Under a turning welding table, each current brush needs a fixed terminal, insulated from the machine. Design its support. The datum is the terminal's inner face, the side toward the table's axis.

- It stands on a 3 mm steel panel, over two M6 threads in the plate below, 16 and 42 mm inward of the datum, on the terminal's centre line.
- The terminal is an M12 x 50 brass bolt, horizontal, 77 mm above the panel. Its nuts, washers and two cable lugs take up 28.3 mm of its length.
- The table's underside turns 104 mm above the panel. Other brush parts leave 65 mm free inward of the datum.
- The leads may pull with 200 N in any direction.
- The current joint must stay tight when the support creeps or warms up.
- Welding voltage, 500 A in all at 60% duty, dust and spatter.
- 120 a year.

The support must insulate and stay stiff when warm, so it is phenolic laminate, milled from plate as one L.

The upright is 20 mm thick and 25 mm wide. With 28.3 mm taken by nuts, washers and lugs, a 50 mm bolt allows 21.7 mm at most. A 200 N pull on the bolt acts 65 mm above the foot and gives 13 Nm, or 7.8 MPa at the root. A 6 mm radius eases that corner. Under a pull toward the table's axis only the foot holds the upright down, and it is the weaker section: 200 N acts 71 mm above its mid-thickness and gives 14.2 Nm, or 32 MPa across the first screw hole. That is about a third of the 100 MPa or so that phenolic laminate bears in bending.

The bolt's hole is 12.5 mm. A nut clamps the bolt to the post first, and the lugs are clamped between nuts ahead of it, metal to metal, so creep in the laminate does not loosen the current joint.

The foot reaches 56 mm inward and is 12 mm thick, which spreads the two M6 screws along the line of the bolt. The post ends 15 mm above the bolt's centre, 12 mm below the turning table.

The part in build123d (millimetres):

```python
"""Brush post. Lying on its side: y is its height."""

from build123d import *

T3H = 3.04
CLEAR = {4: 4.5, 5: 5.5, 6: 6.6, 8: 9, 10: 11, 12: 13.5, 16: 17.5, 20: 22}
ARM_Z1 = 742
PANEL_TOP = ARM_Z1 + T3H
TURN_SEAT_Z = ARM_Z1 + 3
TURN_HUB_TOP = 57
DISC_T = 5
FLANGE_T = 30
FLANGE_Z = TURN_SEAT_Z + TURN_HUB_TOP + DISC_T
POST_T = 20
POST_W = 25
POST_FOOT = 56
POST_FOOT_T = 12
POST_OVER = 15
POST_SCREWS, POST_HOLE = [(-16, 0), (-42, 0)], 12.5
BRUSH_UP = FLANGE_Z + FLANGE_T / 2 - PANEL_TOP
DOWN = (Align.CENTER, Align.CENTER, Align.MAX)


def across(x):
    """Sketch axes y and z, facing +x."""
    return Plane.YZ.offset(x)


def along(y):
    """Sketch axes x and z, facing -y."""
    return Plane.XZ.offset(-y)


def outline(points, plane=Plane.XY):
    """A polygon; a third number rounds its corner."""
    with BuildSketch(plane) as sketch:
        Polygon(*[p[:2] for p in points], align=None)
        for p in points:
            if len(p) > 2:
                fillet(sketch.vertices().sort_by_distance(p[:2])[0], p[2])
    return sketch.sketch


def drill(plane, spots, d, depth):
    """Holes into the part that is being built, down from the plane."""
    with Locations(plane), Locations(*spots):
        Cylinder(d / 2, depth, align=DOWN, mode=Mode.SUBTRACT)


def post_outline():
    top = BRUSH_UP + POST_OVER
    return outline([(-POST_FOOT, 0), (POST_T, 0), (POST_T, top, 3), (0, top, 3), (0, POST_FOOT_T, 6), (-POST_FOOT, POST_FOOT_T, 2)])


with BuildPart() as post:
    extrude(post_outline(), amount=POST_W / 2, both=True)
    drill(across(POST_T), [(BRUSH_UP, 0)], POST_HOLE, POST_T)
    drill(along(0), POST_SCREWS, CLEAR[6], POST_FOOT_T)

result = post.part
```
